Design the part that closes the rear of a robot's base and carries its two electrical connectors. Operators plug and unplug them, sometimes roughly, in coolant mist.

Sizes in mm, from the base's centre line and the floor:
- Base rear face: 158 wide, 178 high, with an opening from -60 to 60 and from 20 to 158 high
- M4 threads in that face at (±68,13), (±68,90), (±68,167), (0,13) and (0,167)
- A foam seal on the face, held at 1 mm by a shim ring under each screw
- Power connector centred at height 115: body 64 x 34, needs an opening of 66 x 35, four M4 screws on 83 x 32 from outside; nuts behind would be shut inside the base
- Signal connector at height 52: M16 thread, 9 long behind its collar, with a 3 mm nut
- Must be removable with both connectors attached
- The power connector carries 220 V, so the plate must be earthed
- 200 a year

The power connector's screws decide the thickness. Nuts would be shut inside the base, so they need threads in the plate itself, and 4 mm of steel gives an M4 screw 4 / 0.7 = 5.7 turns. It also leaves the M16 connector 5 mm of thread for its 3 mm nut.

A flat plate with openings is laser work. I use S235, powder coated against the coolant, and tap the four connector threads in a jig before coating, with plugs in them to keep the powder out. The coat would also insulate the plate, so a toothed washer under the head of one base screw bites through it and earths the plate to the base. The outline is 156 × 173 mm with 4 mm corners, which covers the opening and its seal and stays inside the base's rear face.

Eight 4.5 mm holes match the base. They lie no more than 77 mm apart, so the plate can't bow much between screws and lift off the foam. The power opening is 66 × 35 mm, and the signal connector gets a 16.4 mm hole. Both connectors hang on this one piece and come away with it.

CAD program (CadQuery, mm):

```python
"""Connector plate, drawn flat: x runs across the base, y is the height above the floor, and z = 0 is the outer face."""

import cadquery as cq

M4_CLEAR = 4.5
M4_TAPPED = 4
REAR_PLATE = (-78, 3, 78, 176)
REAR_THICK = 4
REAR_SCREWS = [(y, z) for y in (-68, 68) for z in (13, 90, 167)] + [(0, 13), (0, 167)]
CONNECTOR_Z, CONNECTOR_HOLES, CONNECTOR_WINDOW = 115, (41.5, 16), (33, 17.5)  # heavy-duty connector, size 10B
SIGNAL_Z, SIGNAL_D = 52, 16

a, b = CONNECTOR_HOLES
CONNECTOR_SCREWS = [(x, CONNECTOR_Z + y) for x, y in ((a, b), (-a, b), (-a, -b), (a, -b))]

x0, y0, x1, y1 = REAR_PLATE
w, h = CONNECTOR_WINDOW

window = (
    cq.Workplane("XY")
    .center(0, CONNECTOR_Z)
    .rect(2 * w, 2 * h)
    .extrude(REAR_THICK)
    .edges("|Z")
    .fillet(3)
)

result = (
    cq.Workplane("XY")
    .center((x0 + x1) / 2, (y0 + y1) / 2)
    .rect(x1 - x0, y1 - y0)
    .extrude(REAR_THICK)
    .edges("|Z")
    .fillet(4)
    .cut(window)
    .faces(">Z")
    .workplane(origin=(0, 0, 0))
    .pushPoints(REAR_SCREWS)
    .hole(M4_CLEAR)
    .faces(">Z")
    .workplane(origin=(0, 0, 0))
    .pushPoints([(0, SIGNAL_Z)])
    .hole(SIGNAL_D + 0.4)
    .faces(">Z")
    .workplane(origin=(0, 0, 0))
    .pushPoints(CONNECTOR_SCREWS)
    .hole(M4_TAPPED)
)
```
